A drone's battery drawer, a 2 mm sheet 186 mm wide, slides on two rails; this is the left one, with the lock. Measured in mm from the aircraft's centre and the floor plate's top, x left and y aft, the drawer's underside is 5 up. Its front edge stops at y -101 and its rear edge reaches the sill at 149. It comes in there through a slot in the hull, 193 wide and from 1.1 to 11.1 up. Its edge has a square notch, 3 deep, whose front end is at y 91.7 when home. M3 screws come up through the floor at x 105, y -82, 0, 82 and 139. Nuts 6.3 across and 1.5 high stand on the floor at x 89, y ±86, and the ends of their screws reach 2 up. Battery straps reach out to x 85.5, and post feet begin at x 97, y ±62. The rail carries up to 60 N. Crews load the drawer half blind, in gloves, and free the lock with one finger; 100 a year.

Groove, funnel and spring lock in one piece would need a complicated mould, which 100 a year can't pay for. Sintered PA12 makes them together, and it is springy enough for the lock.

The rail is 13 mm high and 7.5 mm wide, with a groove 2.6 mm high that gives the sheet 0.6 mm of play. Over the last 14 mm the groove flares by 4.2 mm up, down and outward, so the drawer finds its way in. Four ears take the screws, and pockets underneath clear the floor nuts.

The lock is an arm 3 mm thick and 42 mm long, rooted near the mouth. Its tooth reaches 2.5 mm over the drawer's edge. Pushing it clear strains the arm by less than 1 %. The tooth slopes toward the rear, so the drawer clicks home by itself, and is square in front. A tab rises to 27 mm for the finger.

The part in CadQuery (millimetres):

```python
"""Left runner. It carries the tray's latch: a springy arm whose tooth reaches through the wall. A finger pushes its tab outward."""

import cadquery as cq

M3_CLEAR = 3.4
PLATE_T = 2
RAIL_X = 77.5
RAIL_CLAMP_Y = 86
RAIL_SCREW_X = 11.5
RAIL_CLAMPS = [(side * RAIL_X, y) for side in (1, -1) for y in (-RAIL_CLAMP_Y, RAIL_CLAMP_Y)]
RAIL_SCREWS = [(x + across, y) for x, y in RAIL_CLAMPS for across in (-RAIL_SCREW_X, RAIL_SCREW_X)]
TRAY = (186, 250)
TRAY_Y = 24
TRAY_GAP = 5
TRAY_PLAY = 0.3
TRAY_FRONT = TRAY_Y - TRAY[1] / 2
RUNNER_X, RUNNER_Y, RUNNER_H = (88.5, 96), (TRAY_FRONT - 4, 146.5), 13
RUNNER_WALL, RUNNER_GROOVE = TRAY[0] / 2 + TRAY_PLAY, PLATE_T + 2 * TRAY_PLAY
MOUTH_L, MOUTH_FLARE, MOUTH_WALL = 14, 4.2, 4  # the groove opens to the sill and to the slot's sides
EAR, RUNNER_SCREW_X, RUNNER_SCREW_YS, NUT_ROOM = (10, 4), 105, (-82, 0, 82, 139), (7.5, 2.8)
LATCH_Y, LATCH_ROOT, LATCH_T, LATCH_Z, LATCH_TAB, LATCH_GAP = 92, 134, 3, (1, 11), (12, 26), 0.6
TOOTH_BITE = 2.5
TOOTH_LAND = 3
TOOTH_L = 8
TOOTH_Z = (3.6, 9)


def runner():
    """The grooved rail on +x, standing on z = 0, in which the tray slides from the sill to its front stop."""
    (inner, outer), (front, rear) = RUNNER_X, RUNNER_Y
    rail = cq.Workplane("XY", origin=(inner, front, 0)).box(outer - inner, rear - front, RUNNER_H, centered=False)
    mouth = cq.Workplane("XY", origin=(outer, LATCH_ROOT, 0)).box(MOUTH_WALL, rear - LATCH_ROOT, RUNNER_H, centered=False)
    ear_end = RUNNER_SCREW_X + EAR[0] / 2
    ear_l = ear_end - inner - 1
    ears = (
        cq.Workplane("XY")
        .pushPoints([(ear_end - ear_l / 2, y) for y in RUNNER_SCREW_YS])
        .slot2D(ear_l, EAR[0])
        .pushPoints([(RUNNER_SCREW_X, y) for y in RUNNER_SCREW_YS])
        .circle(M3_CLEAR / 2)
        .extrude(EAR[1])
    )
    depth = RUNNER_WALL - inner + 1
    groove = (
        cq.Workplane("XZ", origin=(inner - 1, TRAY_FRONT, TRAY_GAP + RUNNER_GROOVE / 2))
        .rect(depth, RUNNER_GROOVE, centered=(False, True))
        .workplane(offset=-(rear - MOUTH_L - TRAY_FRONT))
        .rect(depth, RUNNER_GROOVE, centered=(False, True))
        .workplane(offset=-MOUTH_L)
        .rect(depth + MOUTH_FLARE, RUNNER_GROOVE + 2 * MOUTH_FLARE, centered=(False, True))
        .loft(ruled=True)
    )
    nuts = cq.Workplane("XY").pushPoints(RAIL_SCREWS).circle(NUT_ROOM[0] / 2).extrude(NUT_ROOM[1])
    return rail.union(mouth).union(ears).cut(groove).cut(nuts)


arm, tip = RUNNER_X[1] + LATCH_GAP, TRAY[0] / 2 - TOOTH_BITE
window = cq.Workplane("XY", origin=(tip - LATCH_GAP, LATCH_Y - LATCH_GAP, TOOTH_Z[0] - LATCH_GAP)).box(
    arm - tip + LATCH_GAP, TOOTH_L + 2 * LATCH_GAP, TOOTH_Z[1] - TOOTH_Z[0] + 2 * LATCH_GAP, centered=False
)
latch_plane = cq.Plane(origin=(arm, LATCH_Y, LATCH_Z[0]))
latch = cq.Workplane(latch_plane).box(LATCH_T, LATCH_ROOT - LATCH_Y, LATCH_Z[1] - LATCH_Z[0], centered=False)
tab = cq.Workplane(latch_plane).box(LATCH_T, *LATCH_TAB, centered=False)
tooth = (
    cq.Workplane("XY", origin=(0, 0, TOOTH_Z[0]))
    .polyline([(tip, LATCH_Y), (arm, LATCH_Y), (arm, LATCH_Y + TOOTH_L), (RUNNER_WALL, LATCH_Y + TOOTH_L), (tip, LATCH_Y + TOOTH_LAND)])
    .close()
    .extrude(TOOTH_Z[1] - TOOTH_Z[0])
)

result = runner().cut(window).union(latch).union(tab).union(tooth)
```
